A toy aircraft of 48 g stands on three of these and may roll a short way after landing. They are never driven or braked.

- Runs on a fixed steel pin, 1.5 mm across, without a bearing or grease.
- The pin's axis is 6.4 mm above the floor.
- The fork around it is 3.6 mm wide inside. A web crosses the fork 7.2 mm above the axis.
- A fall that stops at 100 g puts about 16 N on each wheel.
- Light, and open enough to look like a spoked wheel.
- Used on carpet, floorboards and grass.
- 600,000 a year.

Polypropylene runs dry on steel at this light duty and gives a little in a fall, so hub, spokes and tread are one injection moulding.

The axis height sets the diameter at 12.8 mm, which leaves 0.8 mm to the web. The bore is 1.75 mm, a loose fit that still turns with some dust in it. The hub is 3.3 mm long and leaves 0.15 mm each side in the fork. That length keeps the thin wheel upright on its loose bore, and spreads the fall's 16 N over 1.5 × 3.3 mm, or 3.2 MPa.

The rest is kept thin. The rim is 1.4 mm wide and 1.1 mm deep, on three spokes 1.1 mm wide. Corners between the spokes are rounded to 0.4 mm, because cracks would start there. The wheel is the same on both faces, so it can't be fitted the wrong way round.

CAD program (build123d, mm):

```python
"""Wheel."""

from build123d import *

WHEEL_D, WHEEL_T, WHEEL_RIM, WHEEL_HUB_D, WHEEL_HUB_T, SPOKE_W = 12.8, 1.4, 1.1, 3.6, 3.3, 1.1
WHEEL_BORE = 1.75

with BuildPart() as wheel:
    with BuildSketch() as web:
        Circle(WHEEL_D / 2)
        Circle(WHEEL_D / 2 - WHEEL_RIM, mode=Mode.SUBTRACT)
        with PolarLocations(WHEEL_D / 4 - WHEEL_RIM / 4, 3):
            Rectangle(WHEEL_D / 2 - WHEEL_RIM / 2, SPOKE_W)
        Circle(WHEEL_HUB_D / 2 + 0.3)
        fillet([v for hole in web.face().inner_wires() for v in hole.vertices()], 0.4)
    extrude(amount=WHEEL_T / 2, both=True)
    chamfer([e for e in wheel.edges().filter_by(GeomType.CIRCLE) if e.radius > WHEEL_D / 2 - 0.1], 0.25)
    Cylinder(WHEEL_HUB_D / 2, WHEEL_HUB_T)
    fillet([e for e in wheel.edges().filter_by(GeomType.CIRCLE) if abs(e.radius - WHEEL_HUB_D / 2) < 0.01 and abs(e.center().Z) < WHEEL_T / 2 + 0.01], 0.25)
    Hole(WHEEL_BORE / 2)

result = wheel.part
```
